At the back of a 125 mm chuck, this piece closes the 95 mm recess against chips and keeps the scroll ring from dropping back out of the jaws' teeth. Heights are from the chuck's back face: a mounting plate fills the recess up to 3.5 mm; a central post, 55.92 mm across with a 30 mm bore, ends at 8 mm with three M4 holes on a 43 mm circle; the scroll's back lies at 30.5 mm, just round the post, with 0.1 mm free between the scroll's front and the chuck body. Three pinion spigots, 6.8 mm thick, run radially into the post at 19.5 mm, midway between the M4 holes, the pinions' teeth begin 38 mm from the axis, and the cover must go on after the pinions; 1,200 a year.

One turned piece does both jobs: a flange that closes the recess, and a tubular boss that reaches up to the scroll. The flange is 94.8 mm across and 4 mm thick. It seats on the post's end, and its back stays 0.5 mm clear of the mounting plate, so the screws have to be countersunk.

The boss slides over the post with a 56.3 mm bore. Its 66 mm outside stays 5 mm clear of the pinions' teeth. It ends at 30.4 mm, 0.1 mm behind the scroll; with the 0.1 mm in front, the scroll has 0.2 mm of play.

The spigots cross the boss's path, so it has three notches 8 mm wide, open toward the scroll. The cover then slides on with the pinions already in place.

I use grey iron bar, which runs well against the steel scroll, and turn the flange's seat and the boss in one chucking so that the end play comes out right.

The part in CadQuery (millimetres):

```python
"""Chuck cover. Its boss keeps the scroll forward, and is notched for the pinions' spigots."""

import cadquery as cq

EDGE, SUNK_M4 = 0.5, 9.2  # broken edges; countersink for ISO 10642
CHUCK_BORE = 30
RECESS_D = 95
POST_D = 56
POST_END = 8
COVER_T = 4
COVER_PCD = 43
COVER_BOSS = 66
COVER_NOTCH = 8
SCROLL_BACK = 30.5
PINION_Z = 19.5

back, top = POST_END - COVER_T, SCROLL_BACK - 0.1

cover = (
    cq.Workplane("XY", origin=(0, 0, back))
    .circle((RECESS_D - 0.2) / 2)
    .extrude(COVER_T)
    .faces("<Z")
    .chamfer(EDGE)
    .faces(">Z")
    .workplane()
    .circle(COVER_BOSS / 2)
    .extrude(top - POST_END)
    .faces(">Z")
    .chamfer(EDGE)
    .faces(">Z")
    .workplane()
    .hole(POST_D + 0.3, top - POST_END)
    .faces(">Z")
    .workplane()
    .hole(CHUCK_BORE + 1)
)

notches = (
    cq.Workplane("XY", origin=(0, 0, PINION_Z - COVER_NOTCH / 2))
    .polarArray(POST_D / 2, 60, 360, 3)
    .rect(2 * COVER_NOTCH, COVER_NOTCH)
    .extrude(top)
)
cover = cover.cut(notches)

# Clearance holes and countersinks for ISO 10642 M4.
cover = (
    cover.faces("<Z")
    .workplane(origin=(0, 0, back))
    .polarArray(COVER_PCD / 2, 0, 360, 3)
    .cskHole(4.5, SUNK_M4, 90)
)

result = cover
```
